A folding drone arm needs a captive sleeve that locks its hinge by hand, in gloves, and takes out all play. Dimensions run along the arm from the hinge pin, positive outward.

- **Inner hinge half:** cone from 30 mm diameter at −19 to 28 mm at −11.
- **Joint body:** 28 mm diameter between the cones.
- **Outer hinge half:** cone from 28 mm at 16 to 27.2 mm at 24, then a groove 25 mm in diameter up to 27, male thread M27 × 1.5 from 27 to 34, then a 25 mm neck and the 22 mm arm tube.
- **To unlock:** the sleeve leaves the thread and slides outward 33 mm in all, clear of the hinge.

With the arm open, the rotor lifts 90 N at 270 mm, and the sleeve should carry that bending across the joint. Rain, dust, −20 to 50 °C. Four per aircraft, 80,000 a year.

The bending at the hinge is 90 × 270 mm = 24.3 N m. The sleeve there is about 34 mm outside and 28.1 inside, a section modulus near 2,100 mm³, so even the whole moment gives only 12 MPa. Glass-filled nylon is enough and light, and moulding gives the grip for free.

The sleeve is 53 mm long and reaches from one cone to the end of the thread. As it is screwed inward, its mouth wedges on the inner cone and its waist on the outer one. Between them the bore is 28.1 mm, so only the cones decide the fit. The bore and thread are cut after moulding, because the cones must be true to the thread.

The thread is 7 mm long, so it lets go after about five turns and the sleeve slides free over the neck. Twelve tapered ribs give gloves a hold; over them the sleeve is 36 mm across.

The part in CadQuery (millimetres):

```python
"""Lock sleeve."""

import math
import cadquery as cq

FOLD_D = 28
LOCK_THREAD = 27
RELIEF_W = 3
CONE_D, LOCK_FROM, LOCK_TO = 30, -19, -11  # the thread drives the sleeve onto this cone of the inner hinge half
KNUCKLE_SHOULDER = 24
SLEEVE_END = 34
KNUCKLE_CONE = [(27.2, KNUCKLE_SHOULDER), (FOLD_D, 16)]  # the sleeve wedges on this cone too, so the locked arm has no play
THREAD_FROM = KNUCKLE_SHOULDER + RELIEF_W
SLEEVE_RIBS, SLEEVE_IN = 12, [(CONE_D, LOCK_FROM), (FOLD_D + 0.1, LOCK_TO - 0.4), (FOLD_D + 0.1, KNUCKLE_CONE[1][1] - 1), KNUCKLE_CONE[0],
                              (KNUCKLE_CONE[0][0], THREAD_FROM)]


def lean(length, draft):
    return abs(length) * math.tan(math.radians(draft))


def turned(profile):
    """Revolves a profile of (diameter, height) about the z axis."""
    return (
        cq.Workplane("XZ")
        .polyline([(d / 2, z) for d, z in profile])
        .close()
        .revolve(360, (0, 0), (0, 1))
    )


def sleeve_skin():
    skin = turned([(0, LOCK_FROM), (34.6, LOCK_FROM), (33.4, 30), (31, SLEEVE_END), (0, SLEEVE_END)])
    rib = cq.Solid.makeCone(2, 2 - lean(46, 0.7), 46)
    ribs = (
        cq.Workplane("XY", origin=(0, 0, LOCK_FROM))
        .polarArray(16, 180 / SLEEVE_RIBS, 360, SLEEVE_RIBS)
        .eachpoint(lambda loc: rib.moved(loc), useLocalCoordinates=True)
    )
    return skin.union(ribs)


result = sleeve_skin().cut(
    turned([(0, LOCK_FROM), *SLEEVE_IN, (LOCK_THREAD, THREAD_FROM), (LOCK_THREAD, SLEEVE_END), (0, SLEEVE_END)])
)
```
